In a storage carousel, each shelf is kept level by rollers that run in fixed tracks. This is the vertical, straight stretch between the curved rails at the bottom and the top.

- Roller: 47 mm diameter, 24 mm wide. It pushes sideways, either way, with up to 2.1 kN.
- Curved rails: running faces 48 mm apart. Their full sections end 3,421 mm from each other, with a 6 mm radius in the corners. The upper one can come 10 mm closer or move 40 mm away as the chain is tensioned.
- Each curved rail reaches on past its full section with tongues 86 mm long and 10.5 mm deep, at the open side of the track. Behind the tongues its walls stand 60.6 mm apart, and the track's end must fit between them. The roller must never lose its support.
- Seven brackets hold the track from behind, at 422, 882, 1,331, 1,827, 2,309, 2,822 and 3,324 mm from its lower end, with M10 bolts.
- An M12 × 1 sensor looks in from behind at 1,189 mm.
- Lightly oiled, indoors. 1,200 a year.

The roller pushes both ways, so the track needs two facing walls and a back to bolt through: a channel. It is 60 × 34 × 6 mm with 48 mm inside, which gives the roller 1 mm of play, and the ends 0.3 mm a side between the curved rails' walls.

The lowest bolt sits 422 mm from the track's end. Even if that stretch stood free, 2.1 kN at its tip would make 890 N m, or about 84 MPa. Those two widths leave 6 mm for the legs, and a back of the same thickness takes the threads directly.

The length is 3,389 mm. That leaves 16 mm at each end: 10 for the upper rail to come down, and 6 for the radius in its corners. Over the last 80 mm both legs are cut back by 11 mm, so the tongues lie beside them with 0.5 mm of play. The roller passes from leg to tongue without a gap, and at full take-up they still overlap by 30 mm.

One constant section over 3.4 m suits roll forming. The S355 must be a cold-forming grade, as the inside radius equals the thickness. Holes are drilled and tapped afterwards.

The model, in CadQuery:

```python
"""Straight track, laid along y: its lower end is at y = 0, the outer face of its back lies on z = 0, and its legs point to -z."""

import cadquery as cq

COUNTER_Z = 1000
LINK = 38.1
TEETH = 18
CARRIERS, CARRIER_LINKS = 24, 9
PITCH = CARRIER_LINKS * LINK
WRAP = TEETH / 2 * LINK
RUN = CARRIERS * PITCH / 2 - WRAP
PHASE = 180  # the lowest chain bolt of the front run stands this far above the drive shaft
CARRIER_FLOOR = -204
DRIVE_Z = COUNTER_Z - CARRIER_FLOOR - PITCH / 2 - PHASE
LEVER_REACH = 120
TRACK_W = 48
TRACK_T = 6
TRACK_DEEP = 34
HEAD_DROP, HEAD_RISE = 10, 40
LAP_LEAST = 30
LAP_T = 10.5
LAP_PLAY = 0.5
LAP_L = HEAD_DROP + HEAD_RISE + LAP_LEAST
RAIL_LEAD = PITCH / 2 + 10  # the curved rails' corner radii begin this far before a level LEVER_REACH below the sprocket's axis
STAY_T = 8
EAR_BOLT = 44
STAY_LEVELS = (1310, 1770, 2219, 2715, 3197, 3710, 4212)
SENSOR_Z = COUNTER_Z - CARRIER_FLOOR - LEVER_REACH + 3 * PITCH


def channel(width, leg, t, r, length):
    """A U with the outer face of its back on z = 0, centred on x, and its legs toward -z; r is the inside radius."""
    base = cq.Workplane("XY", origin=(0, 0, -leg))
    inside = (
        base.box(width - 2 * t, length, leg - t, centered=(True, False, False))
        .edges("|Y and >Z")
        .fillet(r)
    )
    return (
        base.box(width, length, leg, centered=(True, False, False))
        .edges("|Y and >Z")
        .fillet(r + t)
        .cut(inside)
    )


STAY_BOLTS = [z - STAY_T + EAR_BOLT for z in STAY_LEVELS]
TRACK_Z, TRACK_L = DRIVE_Z - LEVER_REACH + RAIL_LEAD + HEAD_DROP, RUN - 2 * (RAIL_LEAD + HEAD_DROP)

laps = (
    cq.Workplane("XY", origin=(0, 0, -TRACK_DEEP))
    .pushPoints([(0, 0), (0, TRACK_L)])
    .box(2 * TRACK_W, 2 * LAP_L, LAP_T + LAP_PLAY, centered=(True, True, False))
)

# S355J2C, which EN 10025-2 lets roll-form to a radius of one thickness
track = (
    channel(TRACK_W + 2 * TRACK_T, TRACK_DEEP, TRACK_T, TRACK_T, TRACK_L)
    .cut(laps)
    .copyWorkplane(cq.Workplane("XY"))
    .pushPoints([(0, SENSOR_Z - TRACK_Z)])
    .hole(12)  # M12 x 1
    .copyWorkplane(cq.Workplane("XY"))
    .pushPoints([(0, z - TRACK_Z) for z in STAY_BOLTS])
    .hole(10)  # M10
)

result = track
```
